Grease must stay in and water out where a 23.8 mm ground steel land turns at 500 rpm inside a fixed steel plate. The part is fixed to the plate's inner face, which lies 5.5 mm from the bearing's ball plane; the plate is 0.3 mm thick and its hole is 24.6 mm across. The land is smooth from 4.3 to 6.1 mm. On the ball side a cage of 26 mm bore and 31 mm outside diameter can float out to 4.5 mm from the ball plane. Drag on the land may not exceed 30 N mm. Grit and splashes come from outside, lithium grease from inside, at -10 to 80 °C. Two go into each of 200,000 bearings a year, 400,000 in all.

Low drag calls for a lip that touches all round but bends easily. Nitrile rubber stands the grease and is vulcanised straight onto the plate.

The lip's free diameter is 23.4 mm, 0.4 mm under the land. It is 0.2 to 0.3 mm thick and leans outward from a knee, so it faces the dirt. I estimate 3 N of pressure, still to be tested. At a friction of 0.3 to 0.6 that drags 3 × (0.3 to 0.6) × 11.9 = 11 to 21 N mm.

The knee sits on a bead 0.35 mm wide, reaching in to 4.5 mm from the ball plane. The bead ends at 25.3 mm diameter, inside the cage's 26 mm bore. Beyond it a pad 0.7 mm thick, out to 28.6 mm, gives the bond its area and stays 0.3 mm behind the floated cage.

The mould parts at the tip's outer corner, away from the rubbing edge.

The part in CadQuery (millimetres):

```python
"""Seal lip."""

import cadquery as cq

LAND_D = 23.8
PLATE_HOLE = 24.6
PLATE_Z = 5.5  # the plate's inner face, from the ball plane at z = 0
LIP_D = LAND_D - 0.4
LIP_Z, LIP_W = 5, 0.25  # the rubbing edge, and the flat at the tip
KNEE_Z, KNEE, KNEE_R, BEAD = 4.5, 0.35, 0.1, 0.35  # the lip's root, and the bead's width
PAD_D, PAD = 28.6, 0.7  # what is bonded to the plate
CAGE_INSIDE = 26

hole, pad_z = PLATE_HOLE / 2, PLATE_Z - PAD
section = (
    cq.Sketch()
    .polygon([
        (LIP_D / 2, LIP_Z), (hole, KNEE_Z), (hole + BEAD, KNEE_Z), (hole + BEAD, pad_z), (PAD_D / 2, pad_z),
        (PAD_D / 2, PLATE_Z), (hole, PLATE_Z), (hole, KNEE_Z + KNEE), (LIP_D / 2, LIP_Z + LIP_W), (LIP_D / 2, LIP_Z),
    ])
    .vertices(cq.selectors.BoxSelector((LAND_D / 2, 0, -1), (CAGE_INSIDE / 2, LIP_Z + LIP_W, 1)))
    .fillet(KNEE_R)
)
lip = cq.Workplane("XZ").placeSketch(section).revolve(360, (0, 0, 0), (0, 1, 0))

result = lip
```
